- Holds a gearmotor and the wheel shaft of a robotic mower, and closes the opening in the chassis. Datum: the gearbox's face, z outward along the shaft.
- Chassis: its seat lies at z = 0, with a 48 mm bore and four screw bosses on a 52 mm square.
- Gearbox: 42 mm across, with a centring boss 25 × 2.5 mm and four M3 threads on a 35 mm circle. Its screws enter from the wet side, with a sealing washer 3 × 5.5 × 0.5 mm under each head.
- Wheel shaft: runs in two 15 × 24 × 5 mm bearings, which start at z = 2.5 and 21.5, and one 15 × 24 × 7 mm lip seal.
- A rotating disc 44 mm across begins at z = 38.
- Load: 60 N from the wheel at z = 59, with 20 N sideways at 110 mm radius; 6 N m peak torque.
- Wet grass and splashing outside, dry inside.
- 24,000 a year.

The wheel's two loads give about 290 N at the outer bearing, and the torque puts about 41 N on each chassis screw. That is light enough for a moulding. Damp takes about a third of the stiffness of PA6-GF30, but the outer bearing presses on its seat with only 2.4 N/mm².

A 66 mm square flange, 4 mm thick with a raised rim, carries a tube that ends at z = 36, 2 mm short of the disc. Four ribs brace the tube toward the corners. Both bearings share one seat of 23.96 mm. It is cored with draft and then bored, because a drafted hole would grip only one of them. A lip at z = 26.5 stops the outer bearing and separates it from the seal; the gearbox's boss shuts the inner one in.

A spigot 6 mm long centres the housing in the chassis bore. Round it, a groove 1.5 mm deep takes a 2 mm O-ring, squeezed by a quarter.

The model, in CadQuery:

```python
"""Drive housing."""

import math
import cadquery as cq

DRAFT = math.tan(math.radians(0.7))  # bosses, ribs and pockets
CLEAR = 4.6
GEAR_D = 42
GEAR_PCD = 35
GEAR_BOSS_D = 25
GEAR_BOSS_H = 2.5
FLANGE, FLANGE_T, FLANGE_SCREWS, SEAT_BORE = 66, 4, 52, 48
AXLE_BEARING = (15, 24, 5)
AXLE_BEARINGS_AT = (2.5, 21.5)
SEAL_AT = 28.5
SEAL_W = 7


def turned(*profile):
    """A profile of (r, z) revolved about z."""
    return cq.Workplane("XZ").polyline(profile).close().revolve(360, (0, 0, 0), (0, 1, 0))


def square(z, grow):
    """The flange's rounded outline at a height, grown by so much."""
    w = FLANGE + 2 * grow
    return cq.Sketch().rect(w, w).vertices().fillet(7 + grow).reset().moved(cq.Location(cq.Vector(0, 0, z)))


def prism(z0, z1, grow0, grow1):
    """The flange's outline between two heights, grown by so much at each."""
    return cq.Workplane("XY").placeSketch(square(z0, grow0), square(z1, grow1)).loft(ruled=True)


DRIVE_SEAT, DRIVE_SEAT_START, DRIVE_SEAT_END = AXLE_BEARING[1] - 0.04, GEAR_BOSS_H + 0.6, AXLE_BEARINGS_AT[1] + AXLE_BEARING[2]
RING_GROOVE = (48.4, 53.8, 1.5)  # for an O-ring 49 x 2, squeezed by a quarter

od, end = AXLE_BEARING[1], SEAL_AT + SEAL_W + 0.5
spread = DRAFT * (end - FLANGE_T)  # the draft's growth from tip to root

housing = prism(0, FLANGE_T + 4, 0, -0.15).cut(prism(FLANGE_T, FLANGE_T + 4, -2.3, -2.2))
boss_r = od / 2 + 2.2
housing = housing.union(turned((0, FLANGE_T), (boss_r + spread, FLANGE_T), (boss_r, end), (0, end)))

rib = (
    cq.Workplane("YZ")
    .polyline([(od / 2, FLANGE_T), (31, FLANGE_T), (30.5, FLANGE_T + 3), (od / 2, end - 4)])
    .close()
    .extrude(3, both=True)
)
wall = (
    cq.Workplane("XZ")
    .polyline([(-0.9 - spread, FLANGE_T), (0.9 + spread, FLANGE_T), (0.9, end), (-0.9, end)])
    .close()
    .extrude(-35)
)
rib = rib.intersect(wall)
for turn in range(45, 360, 90):
    housing = housing.union(rib.rotate((0, 0, 0), (0, 0, 1), turn))

spigot = turned(
    (GEAR_D / 2 + 0.2, 0),
    (GEAR_D / 2 + 0.35, -6),
    (SEAT_BORE / 2 - 0.6, -6),
    (SEAT_BORE / 2 - 0.2, -5.2),
    (SEAT_BORE / 2 - 0.1, 0),
)
housing = housing.union(spigot)

ring_groove = cq.Workplane("XY").circle(RING_GROOVE[1] / 2).circle(RING_GROOVE[0] / 2).extrude(RING_GROOVE[2])
housing = housing.cut(ring_groove)

# seats for the gearbox's boss, for two 6802 bearings, which that boss shuts in, and for a 15 x 24 x 7 seal
seats = turned(
    (0, 0),
    (GEAR_BOSS_D / 2 + 0.15, 0),
    (GEAR_BOSS_D / 2 + 0.1, GEAR_BOSS_H),
    (DRIVE_SEAT / 2, DRIVE_SEAT_START),
    (DRIVE_SEAT / 2, DRIVE_SEAT_END),
    (10.3, DRIVE_SEAT_END),
    (10.3, SEAL_AT),
    (od / 2 - 0.02, SEAL_AT),
    (od / 2 - 0.02, end - 0.5),
    (od / 2 + 0.3, end),
    (0, end),
)
housing = housing.cut(seats)

result = (
    housing.copyWorkplane(cq.Workplane("XY", origin=(0, 0, end)))
    .polarArray(GEAR_PCD / 2, 0, 360, 4)
    .hole(2 * 1.7)
    .rarray(FLANGE_SCREWS, FLANGE_SCREWS, 2, 2)
    .hole(CLEAR)
)
```
